The robot's emergency stop is a bought push-pull switch at the bottom of a well in the body. We need the red part that people hit, 2,000 a year.

Datum: the switch's seat, measured outward. The switch's own head on it is 29 mm across and 4 mm high. The plunger is 16 mm in diameter, ends at 35 mm and moves 4 mm inward, where it latches until pulled out again. The well is square, 34 mm wide at the seat with 5 mm corner radii. It opens by 0.6° a side up to its mouth at 37.5 mm, where its wall is 38 mm across outside. Around it is a recess with its floor at 14 mm, which follows the outline of the red part's head 0.8 mm further out. Beyond the recess the body's surface lies at 27 to 33 mm.

Nothing may stand further out than 57 mm, or be larger than 100 × 75 mm. A slap of 150 N can land anywhere on the face, also near its edge, and must not bend the plunger. The part must not turn, and one hand must be able to reset it.

A slap 40 mm off centre puts 6 N m into the cap, too much to leave to a 16 mm plunger. So the head has a square sleeve that slides in the well. It is 33.6 mm wide at its tip and opens with the well's own 0.6°, which keeps the play even. It reaches 33 mm into the well, and the 6 N m becomes a pair of about 180 N on its walls. Being square, it can't turn.

The head is a bell shape of about 91 × 65 mm, 9 mm deep, with its face at 56 mm, 1 mm inside the limit. Its rim is there for fingers to hook behind and pull. They do so when it is latched, 4 mm further in, and a fingertip needs about 15 mm between the rim and the body. To the left and right of the recess the body lies at about 28 mm. A head 10 mm deep with its face at 52 mm would latch with its rim at 38 mm, which leaves only about 10 mm there. So the rim is at 47 mm and latches at 43 mm: about 15 mm off the body at both sides, and 29 mm off the recess's floor. One hand can reset it, and the body's recess stays as it is.

The plunger is bonded 20 mm deep into a round socket and rests against three ribs, so a slap doesn't load the glue.

Moulding in red ABS gives head, sleeve, ribs and socket in one shot; the sleeve and socket walls are 1.2 mm at their open ends.

The part in CadQuery (millimetres):

```python
"""Stop cap. A mushroom head on a square sleeve; the plunger is bonded into the socket, up against the ribs.

The origin lies in the rim's plane, 47 mm out from the switch's seat; Z points outward and Y up.
Sizes that end in _Y are places in the robot, where -274 is further out than -218.
"""

import math
import cadquery as cq


def slope(degrees):
    return math.tan(math.radians(degrees))


THIN_WALL = 2.5
SEAM = 0.5
RIB_DRAFT = 0.6
STOP_FACE_Y = -274  # far enough out for fingertips to pass between the latched rim and the body
STOP_TRAVEL = 4
STOP_CAP_H, STOP_SOCKET_L, PLUNGER_D, PLUNGER_L = 9, 20, 16, 35  # fingers hook behind the rim to pull it out
STOP_SEAT_Y = -218
WELL = 34
WELL_R = 5
SLEEVE_WALL, SLEEVE_PLAY = 1.2, 0.2  # the cap's greased sleeve slides in the well, which guides and keys it
STOP_RIM_Y = STOP_FACE_Y + STOP_CAP_H
SLEEVE_L = STOP_SEAT_Y - STOP_RIM_Y - STOP_TRAVEL - SEAM  # below the rim
BELL = [(47, -29, 5), (33, 19, 22), (0, 37, 8)]  # half outline about the switch: across (X), up (Y), corner radius
RUNNING_PLAY = 0.05


def tapered(z, width, height, radius, length, draft):
    """A rounded rectangle drawn out along Z from the height z; it widens by the draft."""
    grow = length * slope(draft)
    sections = [
        cq.Sketch()
        .rect(width + 2 * more, height + 2 * more)
        .vertices()
        .fillet(radius + more)
        .moved(cq.Location((0, 0, z + offset)))
        for offset, more in ((0, 0), (length, grow))
    ]
    return cq.Workplane("XY").placeSketch(*sections).loft(ruled=True)


def bell(grow):
    """The outline of the stop cap."""
    points = BELL + [(-x, y, r) for x, y, r in BELL[1::-1]]
    corners = [p[:2] for p in points]
    sketch = cq.Sketch().polygon(corners + corners[:1])
    for x, y, radius in points:
        sketch = sketch.vertices(cq.selectors.NearestToPointSelector((x, y, 0))).fillet(radius).reset()
    outline = cq.Workplane("XY").newObject([sketch.wires().val()]).toPending()
    return outline.offset2D(grow) if grow else outline


def well_block(z, grow, length, draft):
    return tapered(z, WELL + 2 * grow, WELL + 2 * grow, WELL_R + grow, length, draft)


def stop_cap_form(inset):
    return bell(-inset).extrude(STOP_CAP_H - inset, taper=2).faces(">Z").edges().fillet(4 - inset)


under, tip = STOP_CAP_H - THIN_WALL, -SLEEVE_L
crest = STOP_RIM_Y - STOP_SEAT_Y + PLUNGER_L
socket_l = under - crest + STOP_SOCKET_L
bore, taper = PLUNGER_D / 2 + RUNNING_PLAY + STOP_SOCKET_L * slope(RIB_DRAFT), socket_l * slope(RIB_DRAFT)
sleeve = well_block(tip, -SLEEVE_PLAY, SLEEVE_L + under, RIB_DRAFT)

rib = tapered(crest, 140, 1.3, 0.2, under - crest + 1, RIB_DRAFT)
ribs = rib.rotate((0, 0, 0), (0, 0, 1), 30)
for turn in (90, 150):
    ribs = ribs.union(rib.rotate((0, 0, 0), (0, 0, 1), turn))

socket = (
    cq.Workplane("XZ")
    .polyline([
        (bore, under - socket_l),
        (bore + SLEEVE_WALL, under - socket_l),
        (bore + SLEEVE_WALL + taper, under),
        (bore - taper, under),
    ])
    .close()
    .revolve(360, (0, 0), (0, 1))
)

cap = (
    ribs.intersect(sleeve.union(stop_cap_form(THIN_WALL / 2)))
    .union(stop_cap_form(0).cut(stop_cap_form(THIN_WALL)))
    .union(sleeve.cut(well_block(tip, -SLEEVE_PLAY - SLEEVE_WALL, SLEEVE_L + under, -RIB_DRAFT)))
    .union(socket)
)

result = cap
```
